- Closes the gap where a frame tube leaves a drone's electronics housing, against hose water and spray.
- Datum: the middle of one housing side, at the level of the base plate.
- Tube: 30 mm outside. Its axis is 16.5 mm above the plate and crosses the wall 60 mm from the datum. Going outward, it leans 30° from the wall's normal, toward the middle.
- Wall: 2 mm thick, 1° of draft. It is flat to 59 mm from the datum, then turns 60° into the housing's next side with an outside radius of 38 mm. Its opening runs from about 39 to 87 mm, measured along the first side, so its far edge lies in that bend, 12 mm behind the flat. The opening is 33 mm high with 8 mm upper corners, and is open at the plate. Its flanks turn 10° from the normal, outward and away from the middle.
- A flange 3.3 mm thick and 3.5 mm wide runs along the wall's outer foot, beside the opening.
- Room outside: a clamp stands 4 mm from the wall.
- It goes on over the tube's end; the wall is lowered over it later.
- No load beyond sealing. 1,500 a year.

The seal has to follow a slanting tube, a drafted wall that bends round a corner and a flat plate at once, and it must stretch over the tube. EPDM rubber does that and stands weather. It is pressed in a mould, with a side core for the bore.

The bore is 28.4 mm, so the boot grips the 30 mm tube with 1.6 mm of stretch and needs no clip. The plug that fills the opening is 0.4 mm oversize at the flanks and top, and goes 0.4 mm below the plate's surface, so every edge is squeezed. Outside the wall a lip 1.5 mm thick laps 2.5 mm past the opening's top and far edge and covers the joint there. It stops above the wall's foot flange, and at 1.5 mm it stays clear of the clamp 4 mm away. But as the wall comes down, that flange has to pass the lip, and it leaves only 0.6 mm to the clamp. At the opening's far edge the lip can be folded over the plug until the flange is below it, and then let go. At the edge nearer the middle it can't: the tube leans toward that edge, and leaves about 2.5 mm beside it at the lip's face and less than 1 mm at the clamp, too little for a folded lip 1.5 mm thick and 2.5 mm wide. So the lip is left off along that edge, and runs out round the upper corner above it. Along that edge the squeezed plug seals alone; a trial with a hose must show that it does. The bore runs at the tube's own 30°, so the rubber isn't dragged to one side.

The model, in FreeCAD:

```python
"""Strut boot left."""

import math
import FreeCAD as App
import Part
from FreeCAD import Vector

X = Vector(1, 0, 0)
Z = Vector(0, 0, 1)
DRAFT = 1  # mouldings


def sin(angle):
    return math.sin(math.radians(angle))


def cos(angle):
    return math.cos(math.radians(angle))


def tan(angle):
    return math.tan(math.radians(angle))


TUBE_D = 30
PLATE_Z = 558
PLATE_T = 3
PLATE_TOP = PLATE_Z + PLATE_T / 2
SEAT = 1.5  # between a strut and the centre plate
TUBE_LIFT = SEAT + TUBE_D / 2
LEVEL = PLATE_T / 2 + TUBE_LIFT
STRUT_A = 122  # centre to a strut's axis
FORK_R = STRUT_A / sin(30)  # two struts' axes meet here
ARCH_A = 150
ARCH_W = 48
WALL_A, WALL_CORNER, WALL_T, WALL_TOP = 140.2, 38, 2, 601.5  # at its rim
NOTCH_Y, NOTCH_TOP = (39, 88.5), PLATE_Z + LEVEL + 16.5
BOOT_LIP, BOOT_T, BOOT_SQUEEZE, BOOT_BORE = 2.5, 1.5, 0.4, 28.4  # a rubber boot closes the wall round each strut
FLANGE_T = 3.3


def arm_place(k):
    """x along arm k, z = 0 on its axis."""
    return App.Placement(Vector(0, 0, PLATE_Z + (LEVEL if k % 2 else -LEVEL)), App.Rotation(Z, 60 * k))


def branch(side):
    """In a fork: x along the strut on that side."""
    return App.Rotation(Z, 180 - 30 * side)


def strut_place(k, side):
    """x from the fork along its strut, z away from the centre plate."""
    turn = branch(side) * App.Rotation(X, 0 if k % 2 else 180)
    return arm_place(k) * App.Placement(Vector(FORK_R, 0, 0), turn)


def arch_place(k, side):
    return strut_place(k, side) * App.Placement(Vector((FORK_R - ARCH_A) / cos(30), 0, 0), App.Rotation())


def polygon(sides, apothem, corner, z=0):
    """A regular outline with round corners; a hexagon has its flats toward the arms."""
    half = 180 / sides
    reach = (apothem - corner) / cos(half)  # to the centres of the corners
    arcs = []
    for i in range(sides):
        middle = (2 * i + 1) * half
        arcs.append([
            Vector(reach * cos(middle) + corner * cos(a), reach * sin(middle) + corner * sin(a), z)
            for a in (middle - half, middle, middle + half)
        ])
    edges = []
    for i, points in enumerate(arcs):
        edges.append(Part.Arc(*points).toShape())
        edges.append(Part.LineSegment(points[2], arcs[(i + 1) % sides][0]).toShape())
    return Part.Wire(edges)


def rod(diameter, start, end):
    """A round bar along x."""
    return Part.makeCylinder(diameter / 2, end - start, Vector(start, 0, 0), X)


def wall_outline(inset, z=0):
    """The wall's outside at that height above the plate, or what lies that far within it."""
    grow = (WALL_TOP - PLATE_TOP - z) * tan(DRAFT) - inset
    return polygon(6, WALL_A + grow, WALL_CORNER + grow, z)


def wall_body(inset, start=0, end=WALL_TOP - PLATE_TOP):
    return Part.makeLoft([wall_outline(inset, z) for z in (start, end)], True, True)


def wall_notch(side, grow=0):
    """The opening for an upper strut in the wall's side toward +x, or what lies that far round it."""
    height = NOTCH_TOP - PLATE_TOP + 1 + grow
    foot = (NOTCH_Y[1] - NOTCH_Y[0]) / 2 + grow
    top = foot - height * tan(2 * DRAFT)
    opening = Part.makePolygon([
        Vector(-20, -foot, 0),
        Vector(-20, foot, 0),
        Vector(-20, top, height),
        Vector(-20, -top, height),
        Vector(-20, -foot, 0),
    ])
    notch = Part.Face(opening).extrude(Vector(40, 0, 0))
    corners = [e for e in notch.Edges if e.BoundBox.XLength > 39 and e.CenterOfMass.z > height / 2]
    notch = notch.makeFillet(8 + grow, corners)
    place = App.Placement(Vector(WALL_A, side * sum(NOTCH_Y) / 2, -1), App.Rotation(Z, 10 * side))
    return notch.transformed(place.toMatrix())


def make_strut_boot(side):
    """Grips the strut, fills its notch, presses on the plate and laps over the wall above its flange; x runs along the strut from its arch clamp."""
    on_wall = (
        App.Placement(Vector(0, 0, 0), App.Rotation(Z, -60))
        * App.Placement(Vector(0, 0, -PLATE_TOP), App.Rotation())
        * arch_place(1, side)
    ).inverse()
    parts = []
    for grow, shift, inside, foot in ((BOOT_SQUEEZE, 0, WALL_T, -BOOT_SQUEEZE), (BOOT_LIP / 2, BOOT_LIP / 2, 0, FLANGE_T)):  # the lip is shifted up and away from the middle, so that the wall's flange can pass the near edge
        layer = wall_body(-BOOT_T, foot).cut(wall_body(inside, -1))
        notch = wall_notch(side, grow).translated(Vector(0, side * shift, shift))
        parts.append(layer.common(notch))
    boot = parts[0].fuse(parts[1]).removeSplitter()
    boot = boot.transformed(on_wall.toMatrix())
    return boot.cut(rod(BOOT_BORE, -ARCH_W, 2 * ARCH_W)).removeSplitter()


result = make_strut_boot(1)
Part.show(result)
```
